Requirements for the pin of a planet gear in a small drive clutch. The gear rides on a carrier that swings about 90 degrees beside a fixed plate, and the pin also has to stop that swing. Distances in mm from the plate's far face.

- Plate: 0 to 3, with a curved slot 3.6 wide, its centre line on the pin's path. The slot's ends are the stops. Nothing may stand out beyond 0.
- Planet gear: bore 4, at 4 to 8; it turns freely and must not rub on the plate.
- Carrier: aluminium, 8.5 to 12.5, with a 3 mm hole for the pin. It is the pin's only fixing.
- The gear's two meshes push it along its path, against the stop, with up to 95 N.
- Number a year: 10.

One turned piece does three jobs along its 12 mm. The outer 4 mm is 3.03 across and is pressed into the carrier. Next comes the gear's journal, 3.95 across and 4.6 long, which lets the 4 mm gear turn with some end play. A collar 6 across and 0.6 thick then keeps the gear off the plate; it clears the plate itself by 0.3. The last 2.8 mm is a 3 mm tail that runs in the slot and strikes its ends. It stops 0.5 short of the plate's far face.

The weakest place is where the pin enters the carrier. The gear pushes with 95 N at 2.5 mm from it, and the stop pushes back at about 6.75: 95 x 4.25 / 2.7 = about 150 MPa, and a little more from the gears' push across the path. 303 stainless takes it and turns cleanly at these small diameters.

The model, in build123d:

```python
"""Planet pin. z = 0 is the tail's tip, 0.5 inside the plate's far face; z runs toward the carrier."""

import math
from build123d import *

RUN = 0.05
PRESS = 0.03
EDGE = 0.3  # lathe_section's lead-in unless it is given another; this pin's is 0.2
PLATE_T = 3
W_INNER, PLATE_GAP = 70, 28
W_GAP = W_INNER + PLATE_T
W_OUTER = W_GAP + PLATE_GAP
W_FACE = W_OUTER + PLATE_T
OUTER_FACE = 4
W_GEARS = W_FACE + 1
SHAFT_D = 4
CARRIER_T = 4
SUN_SHOULDER = (8, 0.5)
W_CARRIER = W_GEARS + OUTER_FACE + SUN_SHOULDER[1]
PIN_END_D, PIN_COLLAR_D, PIN_COLLAR, PIN_TAIL = 3, 6, 0.6, 2.8


def sketch_of(edges):
    face = Face(Wire(edges))
    return Sketch([face if face.normal_at().Z > 0 else -face])


def rounded_edges(corners, closed=True):
    """Lines and arcs along corners (x, y, radius)."""
    points, turns = [Vector(*c[:2]) for c in corners], []
    for k, (p, corner) in enumerate(zip(points, corners)):
        if len(corner) < 3 or not corner[2]:
            turns.append((p, None, p))
            continue
        back, on = (points[k - 1] - p).normalized(), (points[(k + 1) % len(points)] - p).normalized()
        half = math.acos(back.dot(on)) / 2
        reach = corner[2] / math.tan(half)
        turns.append((p + back * reach, p + (back + on).normalized() * (corner[2] / math.sin(half) - corner[2]), p + on * reach))
    edges = []
    for k, (start, middle, end) in enumerate(turns):
        if middle is not None:
            edges.append(Edge.make_three_point_arc(start, middle, end))
        after = turns[(k + 1) % len(turns)][0]
        if (closed or k + 1 < len(turns)) and (after - end).length > 1e-6:
            edges.append(Edge.make_line(end, after))
    return edges


def rounded(corners):
    return sketch_of(rounded_edges(corners))


def stepped(steps, way, edge):
    """Points (r, z) along steps (diameter, length). way: 1 outside, where proud corners are chamfered, -1 in a bore."""
    points, z = [], 0
    for k, (d, length) in enumerate(steps):
        drops = ((d - steps[i][0]) * (way > 0) if 0 <= i < len(steps) else math.inf for i in (k - 1, k + 1))
        first, last = (min(edge, length / 3, drop / 4) if d and drop > 1.01 else drop / 2 if 0 < drop < 0.9 else 0 for drop in drops)
        points += [(d / 2 - way * first, z), (d / 2, z + first), (d / 2, z + length - last), (d / 2 - way * last, z + length)]
        z += length
    return [p for k, p in enumerate(points) if not k or math.dist(p, points[k - 1]) > 1e-6]


def lathe_section(outside, bore=0, edge=EDGE):
    """Half section of a turned piece, from z = 0. The bore is one diameter or a list of steps."""
    inside = bore if isinstance(bore, list) else [(bore, sum(length for _, length in outside))]
    return Plane.XZ * rounded(stepped(outside, 1, edge) + stepped(inside, -1, edge)[::-1])


PLANET_PIN = [(PIN_END_D, PIN_TAIL), (PIN_COLLAR_D, PIN_COLLAR), (SHAFT_D - RUN, W_CARRIER - W_GEARS + 0.1), (PIN_END_D + PRESS, CARRIER_T)]
outside = PLANET_PIN
bore = 0
edge = 0.2

with BuildPart() as piece:
    revolve(lathe_section(outside, bore, edge), Axis.Z)

result = piece.part
```
